This plate closes the lower part of a belt drive's housing at the rear of an electric cylinder. Dealers remove it to reach the belt. 3,000 a year.

Positions are x, y from the screw's axis.
- The housing is 51.2 mm wide from y = -25.6 up to 27.6, with 2 mm corner radii at the bottom. The plate finishes this part flush.
- Above y = 28.9, inside a 1.3 mm rim, the plate lies in a recess 66 mm wide, narrowing to 65.5 at its floor, 5 mm deep. From y = 27.6 to 28.9 the rim is open for the plate's lower part, 52.4 mm wide, narrowing to 51.9 at the floor.
- A second plate begins at y = 65.45.
- 8-32 flat-head screws (82°, head 8.4 mm) enter at (±27, 56). Their heads must not stand out.
- Two 1/4-20 tie screws pass at (±17.5, -17.5). Each presses on the plate through a spacer, 9.5 mm outside. Behind the plate each screw runs in a notch 9.2 mm wide, round at its outer end and open toward the axis, with housing metal about it. Each brings 670 N of working load besides its tightening.
- Dry, dusty air, 0 to 60 °C.

The plate is squeezed under two structural screws, so it has to be solid metal. 5052-H32 sheet, 5 mm thick, fills the recess and ends flush. Under each spacer the ring from 6.8 to 9.5 mm has 35 mm², so 670 N adds 19 MPa. The plate also bridges the notch behind: along its round end, about 14 mm of edge 5 mm thick, the same load is 9 MPa in shear. Tightening loads the plate far more, so the tie screws get 4 N m and no more, at every refitting too. That pulls about 3,150 N (4 N m over 0.2 × 6.35 mm); with the 670 N it makes 110 MPa under the spacer and 53 MPa in shear, where 5052-H32 yields at 160 and about 92. The 17 N m that an alloy steel screw of this size can take would bring some 390 MPa under the spacer and crush the plate.

The outline is a T: 51.2 mm wide below, to match the housing, and 64.8 mm wide from y = 29.5 up. That leaves 0.6 mm a side at the recess's mouth and 0.3 mm at its tapered floor, enough for coated edges. The top edge stops at y = 64.95, a 0.5 mm seam to the next plate.

Laser cutting suits a flat outline at 3,000 a year without a blanking die. The 4.5 mm screw holes get 82° countersinks, 8.4 mm wide and 2.2 mm deep, which leave 2.8 mm of metal under the heads. The tie holes are plain, 6.8 mm. Epoxy coating finishes it.

The part in FreeCAD (millimetres):

```python
"""Lower cover."""

import math

import FreeCAD as App
import Part
from FreeCAD import Vector

BLOCK_W = 51.2
BLOCK_R = 2
CASE_W = 68.6
CASE_STEP = 27.6
CASE_R = 2.8
RIM, COVER_T, COVER_GAP, COVER_SEAM, SEAM_GAP = 1.3, 5, 0.6, 65.2, 0.5
COVER_SCREW_X, COVER_SCREW_Y = 27, (56, 96)
COVER_HEAD_D = 8.4
COVER_HOLE = 4.5
COUNTERSINK = 82
TIE_SQUARE = 35
TIE_HOLE = 6.8
TIES = [(x * TIE_SQUARE / 2, y * TIE_SQUARE / 2) for y in (1, -1) for x in (-1, 1)]  # the upper two first
COVER_SCREWS = [(x * COVER_SCREW_X, y) for y in COVER_SCREW_Y for x in (-1, 1)]  # the lower two first


def rounded_plate(width, bottom, top, radius):
    """A plate centred on x = 0, with its two corners at the bottom rounded."""
    plate = Part.makeBox(width, top - bottom, COVER_T, Vector(-width / 2, bottom, 0))
    corners = [
        e for e in plate.Edges
        if e.BoundBox.ZLength > COVER_T / 2 and abs(e.CenterOfMass.y - bottom) < 0.001
    ]
    return plate.makeFillet(radius, corners)


# The T of the rear face: the case less inset, on a stem as wide as the block
inset = RIM + COVER_GAP
top = COVER_SEAM - SEAM_GAP / 2
case = rounded_plate(CASE_W - 2 * inset, CASE_STEP + inset, top, CASE_R - RIM)
stem = rounded_plate(BLOCK_W, -BLOCK_W / 2, top, BLOCK_R)
plate = case.fuse(stem).removeSplitter()

# Screw holes, countersunk from z = 0
sink_depth = COVER_HEAD_D / 2 / math.tan(math.radians(COUNTERSINK / 2))
for x, y in COVER_SCREWS[:2]:
    plate = plate.cut(Part.makeCylinder(COVER_HOLE / 2, COVER_T + 2, Vector(x, y, -1)))
    plate = plate.cut(Part.makeCone(COVER_HEAD_D / 2, 0, sink_depth, Vector(x, y, 0)))

for x, y in TIES[2:]:
    plate = plate.cut(Part.makeCylinder(TIE_HOLE / 2, COVER_T + 2, Vector(x, y, -1)))

result = plate
Part.show(result)
```
